A 2.7 kg battery pack, 130 wide and 70 high, slides into a bay at the back of an indoor robot, and this part keeps it there. Take the underside of the bay's ceiling, on the centreline, as datum. The pack's top lies 6 mm below it, and its rear face 6 mm in front of the closing plane.

The bay offers an upright lip, 90 wide and 22 high, with M4 nuts at 30 mm to each side and 13 mm up. A foam pad of 84 × 30 × 8 mm, stuck to this part 19 mm below the datum, presses on the pack. The pack's socket and angled plug stick out at the back, 60 mm below the datum, and must stay free. If the robot is laid on its back the part carries 27 N. Staff remove it to change the pack. Yearly need: 60.

A flat plate does the job: it screws to the lip and hangs down over the upper part of the pack. I cut it from 2 mm S235 by laser and powder-coat it; no folds are needed.

It is 90 mm wide like the lip, and 60 mm high: 22 mm up the lip and 38 mm below the ceiling. That backs the whole foam pad with 4 mm to spare below, and ends about 17 mm above the socket, so the plug stays reachable.

With the robot on its back, 27 N acts 32 mm from the screws. That is 0.86 N m over 80 mm of net width, or 16 MPa. The two holes are 5 mm for M4, which takes up the lip's bending error. Corners are rounded by 5 mm, since hands work here.

The part in CadQuery (millimetres):

```python
"""Battery gate."""

import cadquery as cq

TRAY_T = 2
GATE_W, GATE_H, GATE_LIP, GATE_SCREW_X = 90, 38, 22, 30


def both_sides(points):
    return [(side * x, y) for side in (1, -1) for x, y in points]


GATE_SCREWS = both_sides([(GATE_SCREW_X, GATE_LIP - 9)])  # across, and up from the underside of the bay's ceiling

gate = (
    cq.Workplane("XY")
    .center(0, (GATE_LIP - GATE_H) / 2)
    .rect(GATE_W, GATE_H + GATE_LIP)
    .extrude(TRAY_T)
    .edges("|Z")
    .fillet(5)
)
holes = cq.Workplane("XY").pushPoints(GATE_SCREWS).circle(5 / 2).extrude(TRAY_T)

result = gate.cut(holes)
```
